- Links an air cylinder's rod to the valve blade below it. All sizes from the axis of the cross pin.
- Blade: 9 mm thick, top edge 14 mm above the pin, hole 12 mm.
- Pin: 11.95 mm shank, 30 mm long between its head and the shoulder its nut seats on.
- Rod: M16 × 2, end nominally 17 mm above the pin. It must screw 2 mm further in or out to set the valve, then be held by a lock nut 8 mm thick and 24 across flats.
- Room: the valve's body is 28 mm below the pin with the valve shut. With it open, the cylinder's underside is 48.5 mm above the pin. Side plates stand 42 mm from the centre.
- Load: 9.3 kN, push and pull.
- Wet. 1,500 a year.

I saw it from 30 mm square 304 bar: the section matches the pin's 30 mm shank, so the nut tightens on the pin's shoulder and does not pinch the fork. Stainless needs no coating that the lock nut would crush.

The slot is 9.6 mm wide, so the blade can find its own line. It ends 15 mm above the pin, 1 mm over the blade's top edge, so the pin carries the load. Two cheeks of 10.2 mm remain; across the 12 mm hole they have 2 × 10.2 × 18 = 367 mm², or 25 MPa.

The top face is 36 mm above the pin. With the lock nut that makes 44 mm, 4.5 below the cylinder when open. The M16 thread runs right through into the slot. The rod fills 19 mm of it and can go 2 mm deeper before it reaches the slot. The fork ends 15 mm below the pin, well clear of the body.

The model, in FreeCAD:

```python
"""Clevis. Origin: on the pin's axis."""

import FreeCAD as App
import Part
from FreeCAD import Vector

GATE_T = 9
CLEVIS_W, CLEVIS_SLOT, CLEVIS_BELOW, CLEVIS_CROTCH, CLEVIS_ABOVE = 30, GATE_T + 0.6, 15, 15, 36
PIN_D = 12
ROD_THREAD = (16, 2)
CLEVIS_TAP = (*ROD_THREAD, 23, 27)


def tapped(shape, top, d, pitch, thread_depth, drill_depth):
    down = Vector(0, 0, -1)
    thread = Part.makeCylinder(d / 2, thread_depth, top, down)
    drill = Part.makeCylinder((d - pitch) / 2, drill_depth, top, down)
    return shape.cut(thread.fuse(drill))


slot = Part.makeBox(CLEVIS_W, CLEVIS_SLOT, CLEVIS_BELOW + CLEVIS_CROTCH,
                    Vector(-CLEVIS_W / 2, -CLEVIS_SLOT / 2, -CLEVIS_BELOW))
clevis = Part.makeBox(CLEVIS_W, CLEVIS_W, CLEVIS_BELOW + CLEVIS_ABOVE,
                      Vector(-CLEVIS_W / 2, -CLEVIS_W / 2, -CLEVIS_BELOW)).cut(slot)
clevis = tapped(clevis, Vector(0, 0, CLEVIS_ABOVE), *CLEVIS_TAP)
clevis = clevis.cut(Part.makeCylinder(PIN_D / 2, CLEVIS_W, Vector(0, -CLEVIS_W / 2, 0), Vector(0, 1, 0)))

result = clevis.removeSplitter()
Part.show(result)
```
